Endless driving track for a 32 kg indoor cleaning robot, one on each side.
- It runs on a sprocket with 14 grooves and a wheel with 20, both at 8 mm pitch. The axles are 63.55 mm apart, adjustable by 1 mm outward and 2 mm inward.
- The grooves are half-round, 4.4 mm in diameter, centred on rims of 16.8 and 24.5 mm radius. The pitch line lies 1 mm outside the rims.
- The flanges that guide it leave 22.4 mm between them.
- The wheel's axle stands 30 mm above the floor, and the track touches the floor there.
- The sprocket drives with 0.8 N m, 1.6 N m at peak. The wheel presses down with 80 N.
- It must grip smooth floors, dry or damp with detergent, and keep its length.
- Two per robot, 4,000 a year.

At peak the sprocket pulls 1.6 / 0.0178 = 90 N. Plain rubber would stretch and climb the teeth, so an endless aramid band, 20 x 0.3 mm, lies on the pitch line and EPDM is pressed and cured round it. The band stands on the mould's floor, so it is flush with one edge of the track. The floor doesn't hold it off the core: raw EPDM first fills the core's grooves and covers its rim 0.85 mm thick, the band is slipped over that, and the tread's rubber is laid round it before the mould closes. Bare aramid doesn't bond to rubber, and only 2 mm of the width joins tread and teeth past the band, so the band must come with an adhesive dip for EPDM.

The pitch length of 264 mm gives 33 teeth. They are half-round with a 2 mm radius, 0.2 mm smaller than their grooves. Width is 22 mm, which leaves 0.4 mm between the flanges.

The tread must reach from the 25.5 mm pitch radius to the floor at 30, so it is 4.5 mm thick. Bent round the sprocket, its surface would stretch by 4.5 / 17.8 = 25%. A cross groove 2 mm deep over each tooth opens there instead, and leaves edges that grip the floor. The 2.5 mm of rubber under it still stretches by 2.5 / 17.8 = 14% on every turn, and cracks would start at sharp corners in the groove's bottom, so these are rounded to 0.8 mm.

The part in build123d (millimetres):

```python
"""Track. It lies on its side: z runs along the axles, with the sprocket's at the origin and the wheel's at x = 63.55."""

import math
from functools import cache
from build123d import *

PITCH, SPROCKET_TEETH, WHEEL_TEETH, TRACK_TEETH, TRACK_SPAN = 8, 14, 20, 33, 63.55
SPROCKET_R, WHEEL_R = (n * PITCH / 2 / math.pi for n in (SPROCKET_TEETH, WHEEL_TEETH))
TRACK_W = 22
CORD = 1
WHEEL_Z = 30
TREAD = WHEEL_Z - WHEEL_R
CORD_W = 20
CORD_T = 0.3
CUT = Mode.SUBTRACT
X = Vector(1, 0, 0)
Z = Vector(0, 0, 1)


def at_z(z): return Plane.XY.offset(z)


def outline(corners, grow=0):
    """Face within corners (x, y) or (x, y, radius), grown all round."""
    turn = sum(a[0] * b[1] - a[1] * b[0] for a, b in zip(corners, [*corners[1:], corners[0]]))
    corners = list(corners) if turn > 0 else list(corners)[::-1]
    points, bends = [Vector(c[0], c[1]) for c in corners], []
    for k, p in enumerate(points):
        u, v = (p - points[k - 1]).normalized(), (points[(k + 1) % len(points)] - p).normalized()
        hand = math.copysign(1, u.cross(v).Z)
        p = p + (u + v).cross(Z) * (grow / (1 + u.dot(v)))
        if len(corners[k]) > 2 and corners[k][2]:
            r, half = max(corners[k][2] + hand * grow, 0.5), math.acos(u.dot(v)) / 2
            bends.append([p - u * r * math.tan(half), p + (v - u).normalized() * r * (1 / math.cos(half) - 1), p + v * r * math.tan(half)])
        else:
            bends.append([p])
    edges = []
    for here, ahead in zip(bends, bends[1:] + bends[:1]):
        if len(here) == 3:
            edges.append(Edge.make_three_point_arc(*here))
        if (ahead[0] - here[-1]).length > 1e-6:
            edges.append(Edge.make_line(here[-1], ahead[0]))
    return Face(Wire(edges))


def mirrored(half): return [*half, *((-c[0], *c[1:]) for c in half[::-1])]


def as_face(shape): return shape if isinstance(shape, Face) else outline(shape)


def hull(r0, r1, span):
    """Belt shape round a circle at the origin and one at x = span."""
    c = (r0 - r1) / span
    s = math.sqrt(1 - c * c)
    a, b, d, e = (r0 * c, -r0 * s), (span + r1 * c, -r1 * s), (span + r1 * c, r1 * s), (r0 * c, r0 * s)
    return Face(Wire([Edge.make_line(a, b), Edge.make_three_point_arc(b, (span + r1, 0), d), Edge.make_line(d, e), Edge.make_three_point_arc(e, (-r0, 0), a)]))


def pad(plane, shape, depth, mode=Mode.ADD):
    """Extrudes an outline off its sketch plane."""
    extrude(plane * as_face(shape), abs(depth), dir=plane.z_dir * math.copysign(1, depth), mode=mode)


def track_frames(first):
    """A plane at each pitch of the track, from the sprocket's nose on: x along it, y outward."""
    nose = math.acos((WHEEL_R - SPROCKET_R) / TRACK_SPAN)
    run, frames = TRACK_SPAN * math.sin(nose), []
    for k in range(TRACK_TEETH):
        s = (k + first) * PITCH
        hand, s = (1, s) if s <= TRACK_TEETH * PITCH / 2 else (-1, TRACK_TEETH * PITCH - s)
        past = s - nose * SPROCKET_R
        turn = s / SPROCKET_R if past < 0 else nose if past < run else nose + (past - run) / WHEEL_R
        out, ahead = Vector(-math.cos(turn), hand * math.sin(turn)), Vector(math.sin(turn), hand * math.cos(turn))
        at = out * SPROCKET_R + ahead * max(past, 0) if past < run else X * TRACK_SPAN + out * WHEEL_R
        frames.append(Plane(at - Z * TRACK_W / 2, out.cross(Z), Z))
    return frames


def belt_band(r0, r1, span, t, z, w):
    """A closed band about the pitch line of two wheels."""
    with BuildPart() as band:
        pad(at_z(z), hull(r0 + t / 2, r1 + t / 2, span), w)
        pad(at_z(z), hull(r0 - t / 2, r1 - t / 2, span), w, CUT)
    return band.part


@cache
def make_track_cord(): return belt_band(SPROCKET_R, WHEEL_R, TRACK_SPAN, CORD_T, -TRACK_W / 2, CORD_W)  # stands on the mould's floor


@cache
def make_track():
    """It runs between the wheel's inner flange and the sprocket's outer one."""
    side = at_z(-TRACK_W / 2)
    with BuildPart() as track:
        pad(side, hull(SPROCKET_R + TREAD, WHEEL_R + TREAD, TRACK_SPAN), TRACK_W)
        pad(side, hull(SPROCKET_R - CORD, WHEEL_R - CORD, TRACK_SPAN), TRACK_W, CUT)
        add([Solid.make_cylinder(2, TRACK_W, Plane(f.from_local_coords((0, -CORD)), f.x_dir, Z)) for f in track_frames(0)])
        add([Solid.extrude(f * outline(mirrored([(1, TREAD - 2, 0.8), (1.7, TREAD + 0.5)])), Z * TRACK_W) for f in track_frames(0)], mode=CUT)  # tread grooves, their bottom corners rounded against cracks
        add(make_track_cord(), mode=CUT)
    return track.part


result = make_track()
```
